- Sill at the foot of a sloping seedling tray, which slides sideways past it. Six mats of soil rest on it while claws cut plants from their lower edge.
- Datum: u up the slope from the mats' lower edge, n out of the tray's face, y from the machine's centre.
- Mats: 280 wide, 22 thick, at 300 mm pitch. They slide 140 mm each way, out to y = 1,030.
- Claws, 18 mm wide, pass at y = 150, 450 and 750 each side, up to u = 18.
- The moving tray's floor starts at u = 26, with its underside at n = 0. A rail follows at u = 48.
- Four supports, 15 mm wide, at y = 74 and 674 each side: faces at u = 45, M6 threads at n = -36 and -54, sideways error 2 mm.
- Four knees, 15 mm wide, clamped on by the same screws from the other side: each backs the sill's flange, bed and lip, up to n = 18.5.
- Hooks on the tray run below an edge at n = -63, out to y = 1,040.
- The mats push down the slope with 600 N.
- Wet soil. 100 a year.

The sill needs a lip, a bed and a mounting flange, all straight over its length, so it is one folded sheet: 3 mm aluminium 5052-H32, laser cut and anodised. The alloy folds well and stands wet soil.

The lip rises to n = 20 and stops the mats. The bed's face is at n = -0.3, just under the moving floor. The flange turns down with its face at u = 45, 3 mm short of the rail, and its lower edge at n = -63 is the one the hooks run under. At 2,120 mm long it reaches 20 mm past the hooks' travel.

Six notches, 23 mm wide and open to u = 24, let the claws through with 2.5 mm on each side. With a knee behind lip and bed at each support, the outermost notch is the weak section: 0.36 N/mm over 280 mm gives 14 N m on about 360 mm³, or 39 MPa.

The flange has eight slots, 10.6 x 6.6, so M6 screws find their threads in a welded frame.

The part in build123d (millimetres):

```python
"""Apron."""

from build123d import *

SIDES = (-1, 1)
UP, DOWN, BACK, AHEAD, RIGHT, LEFT = (Vector(v) for v in ((0, 0, 1), (0, 0, -1), (1, 0, 0), (-1, 0, 0), (0, 1, 0), (0, -1, 0)))
CLEAR = {3: 3.4, 4: 4.5, 5: 5.5, 6: 6.6, 8: 9, 10: 11, 12: 13.5}
ROW, CASES = 300, (-600, 0, 600)
ROWS = [y + s * ROW / 2 for y in CASES for s in SIDES]
BRACKET_Y, BRACKET_T = 60, 6  # the supports run beside the frame's brackets, which are 6 thick and start at y = 60 and 660
BRACKET_FACE = BRACKET_Y + BRACKET_T
MOUTH = 23
APRON, APRON_T, APRON_HALF = [(-1.5, 20), (-1.5, -1.8), (43.5, -1.8), (43.5, -63)], 3, 1060
APRON_SCREWS = (-36, -54)
GUIDED = (BRACKET_FACE, CASES[2] + BRACKET_FACE)
CARRIER_T = 15
CARRIER_PLAY = 0.5
CARRIER_Y = [y + CARRIER_PLAY + CARRIER_T / 2 for y in GUIDED]


def pads(w, h, r, points=((0, 0),), angle=0):
    with BuildSketch() as sketch:
        with Locations(*points):
            RectangleRounded(w, h, r, rotation=angle)
    return sketch.sketch


def mirrored(*places):
    return [s * p for p in places for s in SIDES]


def folded(line, t, y0, y1, inside=1.5):
    """Sheet folded about y along its middle line (x, z); inside: the radius, in thicknesses."""
    with BuildPart() as part:
        with BuildLine(Plane.XZ) as path:
            FilletPolyline(*line, radius=(inside + 0.5) * t)
        (xa, za), (xb, zb) = line[:2]
        with BuildSketch(Plane((xa, (y0 + y1) / 2, za), x_dir=RIGHT, z_dir=(xb - xa, 0, zb - za))):
            Rectangle(y1 - y0, t)
        sweep(path=path.wire())
    return part.part


with BuildPart() as part:
    add(folded(APRON, APRON_T, -APRON_HALF, APRON_HALF))
    extrude(pads(48, MOUTH, 4, [(0, y) for y in ROWS]), 30, both=True, mode=Mode.SUBTRACT)
    slots = pads(CLEAR[6] + 4, CLEAR[6], 3, [(y, n) for y in mirrored(*CARRIER_Y) for n in APRON_SCREWS])
    extrude(Plane.YZ.offset(APRON[2][0]) * slots, APRON_T, both=True, mode=Mode.SUBTRACT)

result = part.part
```
